Each side of a log grapple's jaw turns on one pin, which goes in from outside. Distances run inward from the jaw plate's outer face:

| Neighbour | From | To |
|---|---|---|
| Flag plate that keeps the pin from turning, 25.3 mm hole, welded to the pin | -5 | 0 |
| Jaw plate, 25 mm bore | 0 | 8 |
| Frame sleeve with a 20 mm bronze bush at each end, 25 mm bore | 8.5 | 68.5 |
| Lever ear, 25 mm bore | 70 | 78 |

- With the other jaw blocked, one pin carries up to 55 kN across its axis. Most of it can enter through the ear.
- The jaw swings about 100° on greased bushes, outdoors.
- Keep the mass low.
- 1,000 a year.

The pin must reach from the flag through the ear, so it is 85 mm long, with 1 mm standing out at each end for the chamfers. Its 24.93 mm diameter lets it slide into the 25 mm bores with zinc on it.

In the worst case the ear passes on all 55 kN, 15.5 mm from the centre of the nearest bush. That is 850 Nm, or about 675 MPa in the drilled section. Structural steel would yield. Quenched and tempered 42CrMo4 stands about 750 MPa, which is a small margin for a rare event.

A 16 mm hole, 77 mm deep from the inner end, removes metal that adds little in bending. The outer end stays closed against dirt. The pin is turned and welded to its flag, then hardened where it bears, ground and zinc-plated.

The model, in build123d:

```python
"""Inner pivot pin. z runs inward from its outer end, which stands 6 mm outside the jaw plate's outer face."""

from math import radians, tan
from build123d import *

LEAD = 1  # lead-in of bores and pins
DRILL_POINT = 118
PIN_BORE = 25
PIN_D = PIN_BORE - 0.07  # before zinc, which brings it up to e7; the bores are H8
PIN_HOLLOW, PIN_FLOOR, PIN_HOLLOW_L = 16, 8, 120  # the pins are drilled out from their hidden ends
PLATE_T = 8
INNER_JAW_Y = 111
EAR_Y = 37
FLAG_T = 5
INNER_PIN_L = LEAD + FLAG_T + INNER_JAW_Y - EAR_Y + PLATE_T / 2 + LEAD
UP = (Align.CENTER, Align.CENTER, Align.MIN)


def half_section(points):
    """The section of a turned piece from (diameter, z) points, to be revolved about Z."""
    with BuildSketch(Plane.XZ) as section:
        with BuildLine():
            Polyline(*[(d / 2, z) for d, z in points], close=True)
        make_face()
    return section.sketch


def drilled(at, along, d, depth, thread=None, thread_depth=0):
    """The room that a drill leaves, with its point, and a thread at its major diameter."""
    point = d / 2 / tan(radians(DRILL_POINT / 2))
    mouth = [(thread, 0), (thread, thread_depth), (d, thread_depth)] if thread else [(d, 0)]
    with BuildPart() as room:
        revolve(half_section([(0, 0), *mouth, (d, depth), (0, depth + point)]), Axis.Z)
    return Plane(at, z_dir=along) * room.part


def rims(part, *diameters):
    """The round edges of these diameters on the two end faces."""
    levels = part.edges().filter_by(GeomType.CIRCLE).filter_by(Plane.XY).group_by(Axis.Z)
    return [edge for edge in levels[0] + levels[-1] if any(abs(2 * edge.radius - d) < 0.001 for d in diameters)]


def plain_pin(length):
    with BuildPart() as pin:
        Cylinder(PIN_D / 2, length, align=UP)
        chamfer(rims(pin, PIN_D), LEAD)
    return pin.part


def hollow_depth(length):
    return min(length - PIN_FLOOR, PIN_HOLLOW_L)


length = INNER_PIN_L

with BuildPart() as pin:
    add(plain_pin(length))
    add(drilled((0, 0, length), (0, 0, -1), PIN_HOLLOW, hollow_depth(length)), mode=Mode.SUBTRACT)

result = pin.part
```
